A robot's wrist housing is open on one side where its reducer goes in, and this cover keeps the grease in and dust out. Measured from the housing's machined end face, the opening is a 182 mm bore in a drum 204 mm across, with six M4 threads on a 193 mm circle; the reducer's parts, which turn relative to the housing, come to 4 mm below the face. New grease must enter here through a nipple with an M8 × 1 thread 5.5 mm long. There is no working load beyond knocks from workpieces, but weight at the wrist is paid for by every axis behind it. Quantity: 1,500 a year.

Weight at the wrist points to aluminium, and a round shape with a spigot points to the lathe. I turn it from 6061-T6.

The spigot is 181.8 mm in diameter and centres the cover with 0.2 mm of play. It goes only 3 mm deep, which leaves 1 mm to the turning parts of the reducer.

The rim matches the 204 mm drum and is 5 mm thick. The screws are countersunk to 9 mm, so the rim stays flush and catches on nothing. The spigot's play lets grease past and bare metal faces don't hold it, so at assembly a bead of liquid gasket goes under the rim, all the way round inside the screws.

Inside the rim the outer face rises to 9 mm, so the plate is 12 mm thick there. That resists knocks and gives the M8 × 1 grease port, 74 mm from the centre, more thread than the nipple needs. A slope leads up to the raised part. Screw holes and port are drilled in a jig.

The model, in CadQuery:

```python
"""Round cover."""

import cadquery as cq

CLEARANCE = {3: 3.4, 4: 4.5, 5: 5.5, 6: 6.6, 8: 9, 10: 11, 12: 13.5, 16: 17.5, 20: 22}  # ISO 273, medium

GREASE = 8  # M8 x 1 for DIN 71412 nipples and DIN 906 plugs
DRUM_R = 102
ROUND_COVER = ((90.4, -3), (90.9, -2.4), (90.9, 0), (DRUM_R, 0), (DRUM_R, 4), (DRUM_R - 1, 5), (91, 5), (87, 9))
BOLT_CIRCLE = 193
COUNTERSINK = 9
J5_INLET = (70, 24)

cover = (
    cq.Workplane("XZ")
    .polyline([(0, -3), *ROUND_COVER, (0, 9)])
    .close()
    .revolve(360, (0, 0, 0), (0, 1, 0))
)

# countersunk screw holes in the flange
r, sink = CLEARANCE[4] / 2, COUNTERSINK / 2
screw = (
    cq.Workplane("XZ")
    .polyline([(0, 0.01), (sink, 0.01), (sink, 0), (r, r - sink), (r, -6), (0, -6)])
    .close()
    .revolve(360, (0, 0, 0), (0, 1, 0))
    .val()
)
screws = (
    cq.Workplane("XY", origin=(0, 0, 5))
    .polarArray(BOLT_CIRCLE / 2, 0, 360, 6, rotate=False)
    .eachpoint(lambda place: screw.moved(place))
)

# the grease inlet goes right through
inlet = cq.Workplane("XY", origin=(0, 0, -4)).center(*J5_INLET).circle(GREASE / 2).extrude(14)

result = cover.cut(screws).cut(inlet)
```
